400 a year are needed of a fixed axle that carries a robot's road wheel on the outside of its hull. The datum is the outer face of a steel plate on the hull wall. Behind it lie 7.5 mm of plates and wall with 8.5 mm holes, then a 1.6 mm washer and an M8 lock nut 9.2 mm high. Outward, the wheel's hub begins at 7 mm with a 22 mm bore. Its two bearings, 8 mm in bore with inner rings 12.5 mm across, fill 9 to 29 mm together with their spacer, and an M8 nut 4 mm high clamps them. The wheel's cap leaves room up to 34 mm. In a knock the wheel presses with 209 N at 22 mm. The hub, bearings already in it, must slide on by hand, on dusty floors.

The axle stands out from a thin wall, so it needs a broad foot and something to hold while the nut is tightened. Hexagon bar, 22 mm across flats, gives both: the first 5 mm stay hexagonal and the rest is turned. I choose 303 stainless, which cuts well and needs no coating on the bearing seat.

From 5 to 8.5 mm a 20 mm neck reaches into the hub's bore with 1 mm of gap all round, which hinders grit. A 12 mm shoulder, 0.5 mm long, then touches only the bearing's inner ring. The seat is 7.98 mm, so the hub slides on. At its root the load gives 209 x 13 = 2,700 N mm, or about 55 MPa, which is low for this steel.

The outer end stops at 33.5 mm, inside the cap, with 5.5 mm of M8 thread. The inner stud is 21 mm long, threaded over its last 14.5 mm, and shows 2.7 mm beyond the lock nut.

The part in CadQuery (millimetres):

```python
"""Stub axle. A road wheel's; z = 0 lies on the outer backing plate."""

import math
import cadquery as cq

LEAD = 0.4  # lead-in chamfer
M8 = 8
TRACK_X = 124
BAND_W = 11
GUIDE_W = 8
GUIDE_X = TRACK_X - GUIDE_W / 2
INNER_X = GUIDE_X - BAND_W
HULL_W = 198
WALL_X = HULL_W / 2
BACKING_T = 3
B608_W = 7
AXLE_SEAT = 7.98  # f7: a hub slides on by hand with both its bearings, and the jam nut clamps them
BEARING_RECESS = 2
SPACER_D = 12
SPACER_L = 6
IDLER_BEARINGS_X = (INNER_X + BEARING_RECESS, INNER_X + BEARING_RECESS + B608_W + SPACER_L)
HUB_END_X = IDLER_BEARINGS_X[1] + B608_W
AXLE_HEX, AXLE_HEX_END_X, AXLE_NECK_D, AXLE_SHOULDER_W = 22, 107, 20, 0.5
AXLE_TIP_L = 4.5
ROAD_AXLE = dict(base=WALL_X + BACKING_T, stub=21)  # base: the x of the face that it is drawn against


def hexagon_axle(base, stub):
    """M8 at both ends."""
    hexagon_end, seat, tip = (x - base for x in (AXLE_HEX_END_X, IDLER_BEARINGS_X[0], HUB_END_X + AXLE_TIP_L))
    neck_end, thread_lead = seat - AXLE_SHOULDER_W, 2 * LEAD
    return (
        cq.Workplane("XY")
        .polygon(6, AXLE_HEX / math.cos(math.pi / 6))
        .extrude(hexagon_end)
        # neck
        .faces(">Z").workplane()
        .circle(AXLE_NECK_D / 2)
        .extrude(neck_end - hexagon_end)
        .faces(">Z").edges().chamfer(LEAD)
        # shoulder for the inner bearing
        .faces(">Z").workplane()
        .circle(SPACER_D / 2)
        .extrude(seat - neck_end)
        # bearing seat
        .faces(">Z").workplane()
        .circle(AXLE_SEAT / 2)
        .extrude(tip - seat)
        .faces(">Z").edges().chamfer(thread_lead)
        # threaded stub
        .faces("<Z").workplane()
        .circle(M8 / 2)
        .extrude(stub)
        .faces("<Z").edges().chamfer(thread_lead)
    )


result = hexagon_axle(**ROAD_AXLE)
```
